Our load port's lift drives sit under its stage, on the operator's side. Close them in. x is from the middle, y from the shut door's face into the tool, z from the floor.

- Frame face: y -8. Stage underside: z 736.
- Two gussets, outer faces at x ±139.5. Each has M4 threads at y/z -45/390, -45/700 and -205/700, and 4 mm pins, 2.5 proud, at -45/726 and -205/726.
- Keep clear of the screw support (y -61, z 326; its underside runs level from there to the frame, within x ±25), the lowered lift (y -104.5, z 431; above the cable's entry y -24, z 379) and the board cover (y -161.6, z 565).
- Two 40 mm fans at x ±51, screws 32 apart, blow out through the underside. A 5.5 mm cable enters beside the frame at x -108.

Operators wipe it with isopropanol and must not reach a drive without a tool. It mustn't drop once its fastenings are out. We need 600 a year.

The drives reach further forward the higher they sit, so the face leans out by 25°. It then clears the screw support by 1.9 mm and the lowered lift by about 7. The underside, though, rises towards the frame, and with a straight rear edge it would pass below the screw support by only 0.4, which a bend one degree out more than uses up. So that edge has a recess there, 54 wide and 3 deep, which makes the gap 1.7.

One blank of 1.5 mm stainless 304 is laser cut and bent three times, which gives face, sides and underside without a weld. Polished, it wipes clean and has no coating to wear.

The sides lie on the gussets, 279 apart inside, and end 0.5 short of frame and stage. Six M4 screws hold them. Four slots, open at the top edge, take the pins. Unscrewed, the cover sinks 2.5 and hangs there. To remove it, the fitter lifts it, draws it 10 forward and lowers it.

The fans blow through eight slots 6.5 wide, too narrow for a finger. The cable's notch is 30 × 9, or 28 × 8 inside its grommet. That leaves just under 8 to the frame: enough for the cable, laid against the frame, but not for a finger. A notch 17 deep would let one in, and the lowered lift stops some 60 above, within a finger's length of about 80, so an operator could reach a drive. The harness's designer is asked to lead the cable through with its middle 3.5 from the frame instead of 8. Reach is still to be tested.

CAD program (build123d, mm):

```python
"""Drive cover. A plain, mirror-polished wedge."""

import math
from build123d import *

RIGHT = (1, 0, 0)
BACK = (0, 1, 0)
UP = (0, 0, 1)
SIDES = (-1, 1)
CUT = Mode.SUBTRACT
SHEET = 1.5
FRAME_FRONT = -8
STAGE_BOTTOM = 736
SEAM = 0.5
WEDGE_W, WEDGE_TIP, WEDGE_LEAN = 282, (-54, 303), 25
HANGERS, HANGER_SLOT_W, HANGER_RUN = [(-45, 726), (-205, 726)], 5, 10  # unscrewed, the drive cover hangs on these pins
FAN_X = 51
FAN_BACK = 27
LINK_NOTCH_X = -108
LINK_NOTCH_W = 30
LINK_NOTCH_DEEP = 9  # passes the cable, laid against the frame, but no finger
SUPPORT_RECESS_W, SUPPORT_RECESS_DEEP = 54, 3


def frame_at(origin, z, x=None):
    """A place whose z axis points along z."""
    return Plane(origin, x_dir=x or (BACK if z[0] else RIGHT), z_dir=z).location


def grid(across, along):
    return [(a * across / 2, b * along / 2) for a in SIDES for b in SIDES]


def tan(degrees):
    return math.tan(math.radians(degrees))


HERE = Pos()
SLOPE = (0, -tan(WEDGE_LEAN), 1)
SOLE = frame_at((0, *WEDGE_TIP), SLOPE) * Pos(0, 0, SHEET)
FANS = [SOLE * Pos(s * FAN_X, FAN_BACK) for s in SIDES]
SOLE_L = (FRAME_FRONT - SEAM - WEDGE_TIP[0]) / math.cos(math.radians(WEDGE_LEAN))
LINK_NOTCH = SOLE * Pos(LINK_NOTCH_X, SOLE_L)
BUTTON = "ISO7380"
CLEARANCE = {2.5: 2.9, 3: 3.4, 4: 4.5, 5: 5.5, 6: 6.6, 8: 9}
COUNTERBORE = {2.5: 5, 3: 6, 4: 8, 5: 10, 6: 11, 8: 15}


class Screws:
    """A set of like screws: the way they point, where their heads bear, and the places at which the set stands."""

    def __init__(self, name, kind, d, length, way, seats, places=(HERE,)):
        self.name, self.kind, self.d, self.length = name, kind, d, length
        self.way, self.seats, self.places = way, seats, places

    @property
    def copies(self):
        return [f"{self.name}-{k + 1}" for k in range(len(self.seats) * len(self.places))]


WEDGE_HOLES = [(-45, 390), (-45, 700), (-205, 700)]
WEDGE_SCREWS = [Screws(f"{side} drive cover screw", BUTTON, 4, 10, (-s, 0, 0), [(s * WEDGE_W / 2, y, z) for y, z in WEDGE_HOLES]) for s, side in zip(SIDES, ("Left", "Right"))]
FAN_SCREWS = Screws("Fan screw", BUTTON, 3, 8, UP, [(x, y, -SHEET) for x, y in grid(32, 32)], FANS)


def outline(*corners):
    """A sketch through corners (u, v) or (u, v, radius)."""
    with BuildSketch(mode=Mode.PRIVATE) as sketch:
        Polygon(*[corner[:2] for corner in corners], align=None)
        for u, v, radius in (corner for corner in corners if len(corner) == 3 and corner[2]):
            fillet(sketch.vertices().sort_by_distance((u, v, 0))[0], radius)
    return sketch.sketch


def rect(u0, u1, v0, v1, radius=0):
    return outline((u0, v0, radius), (u1, v0, radius), (u1, v1, radius), (u0, v1, radius))


def centred(w, h, radius=0, u=0, v=0):
    return rect(u - w / 2, u + w / 2, v - h / 2, v + h / 2, radius)


def slots(centres, length, width, angle=0):
    with BuildSketch(mode=Mode.PRIVATE) as sketch:
        with Locations(*centres):
            SlotOverall(length, width, rotation=angle)
    return sketch.sketch


def prism(sketch, axis, start, end, mode=Mode.ADD):
    """Extrudes a sketch along x (drawn in y, z), y (x, z) or z (x, y)."""
    plane, way = {"x": (Plane.YZ.offset(start), RIGHT), "y": (Plane.XZ.offset(-start), BACK), "z": (Plane.XY.offset(start), UP)}[axis]
    extrude(plane * sketch, end - start, dir=way, mode=mode)


def seats_of(screws, places=None):
    return [place * frame_at(seat, tuple(-v for v in screws.way)) for place in places or screws.places for seat in screws.seats]


def clear(screws, sink=0, places=None):
    """Clearance holes for a set of screws, counterbored from sink above the heads' seats."""
    seats = seats_of(screws, places)
    add([Solid.make_cylinder(CLEARANCE[screws.d] / 2, screws.length, Plane(seat).offset(-screws.length)) for seat in seats], mode=CUT)
    if sink:
        add([Solid.make_cylinder(COUNTERBORE[screws.d] / 2, sink, Plane(seat)) for seat in seats], mode=CUT)


def folded(plane, corners, flanges, t=SHEET):
    """A sheet whose outside lies on plane, with corners anticlockwise. flanges gives for the edge from each corner
    nothing, the depth of a square flange behind the plane, or its free outline as (along the edge, depth). Inside radius t."""
    points, bend = [Vector(*corner) for corner in corners], 2 * t
    ways = [(b - a).normalized() for a, b in zip(points, points[1:] + points[:1])]
    backs = [bend if flange else 0 for flange in flanges]
    flat = [p + (ways[k] * backs[k - 1] - ways[k - 1] * backs[k]) / ways[k - 1].cross(ways[k]).Z for k, p in enumerate(points)]
    extrude(plane * outline(*[(p.X, p.Y) for p in flat]), t, dir=-plane.z_dir)
    for k, flange in enumerate(flanges):
        if not flange:
            continue
        after = (k + 1) % len(points)
        edge = plane.location * Plane(points[k], ways[k], UP).location
        relief = [0.5 * bool(flanges[n]) for n in (k - 1, after)]
        start, end = (flat[k] - points[k]).dot(ways[k]) + relief[0], (flat[after] - points[k]).dot(ways[k]) - relief[1]
        revolve(edge * (Plane.XZ.offset(-bend) * rect(start, end, -t, 0)), Axis((edge * Pos(0, bend, -bend)).position, Plane(edge).x_dir), 90)
        if isinstance(flange, list):
            wall = [(start, bend), *flange, (end, bend)]
        else:
            wall = [(start, bend), (start, flange), (end, flange), (end, bend)]
            if relief[0]:  # beyond the bend a flange runs on to close the corner
                close = start - t * tan(ways[k - 1].get_angle(ways[k]) / 2) - 0.3
                wall[1:2] = [(start, bend + t / 2), (close, bend + t / 2), (close, flange)]
            if relief[1]:
                close = end + t * tan(ways[k].get_angle(ways[after]) / 2) + 0.3
                wall[-2:-1] = [(close, flange), (close, bend + t / 2), (end, bend + t / 2)]
        extrude(edge * (Plane.XZ * outline(*[(u, -depth) for u, depth in wall])), t, dir=Plane(edge).y_dir)


lean = math.radians(WEDGE_LEAN)
face = Plane((0, *WEDGE_TIP), RIGHT, (0, -math.cos(lean), -math.sin(lean)))
half, wall_y, top = WEDGE_W / 2, FRAME_FRONT - SEAM, STAGE_BOTTOM - SEAM
long, sole = (top - WEDGE_TIP[1]) / math.cos(lean) - 2 * SHEET * math.tan(lean), SOLE_L
corner = face.to_local_coords(Vector(0, wall_y, top))
side = [(2 * SHEET + 0.5, 2.5 * SHEET), (SHEET + 0.2, 2.5 * SHEET), (SHEET + 0.2, sole + SHEET * math.tan(lean)), (corner.Y, -corner.Z)]
with BuildPart() as piece:
    folded(face, [(-half, 0), (half, 0), (half, long), (-half, long)], [sole, side, None, [(long - u, deep) for u, deep in reversed(side)]])
    # The fans' air and the transceiver's cable pass through the underside
    under = Plane(face.origin, RIGHT, face.y_dir)
    for across, length in ((4.5, 32), (13.5, 20)):
        extrude(under * slots([(s * FAN_X + side * across, FAN_BACK) for s in SIDES for side in SIDES], length, 6.5, 90), SHEET, mode=CUT)
    extrude(LINK_NOTCH * centred(LINK_NOTCH_W, 2 * LINK_NOTCH_DEEP, 6), -SHEET, mode=CUT)
    # Its rear edge is set back below the screw support
    extrude(SOLE * Pos(0, SOLE_L) * centred(SUPPORT_RECESS_W, 2 * SUPPORT_RECESS_DEEP, 1), -SHEET, mode=CUT)
    # Bayonet slots: the cover sinks onto its pins, and comes off when it is lifted, drawn forward and lowered
    r, mouth = HANGER_SLOT_W / 2, top - HANGERS[0][1] + 1
    bayonet = outline((-r, -r, 2), (HANGER_RUN + r, -r, 2), (HANGER_RUN + r, mouth), (HANGER_RUN - r, mouth), (HANGER_RUN - r, r, 1), (r, r, 0.5), (r, r + 2, 1), (-r, r + 2, 1))
    for hanger in HANGERS:
        prism(Pos(*hanger) * bayonet, "x", -half, half, CUT)
    clear(FAN_SCREWS)
    for screws in WEDGE_SCREWS:
        clear(screws)

result = piece.part
```
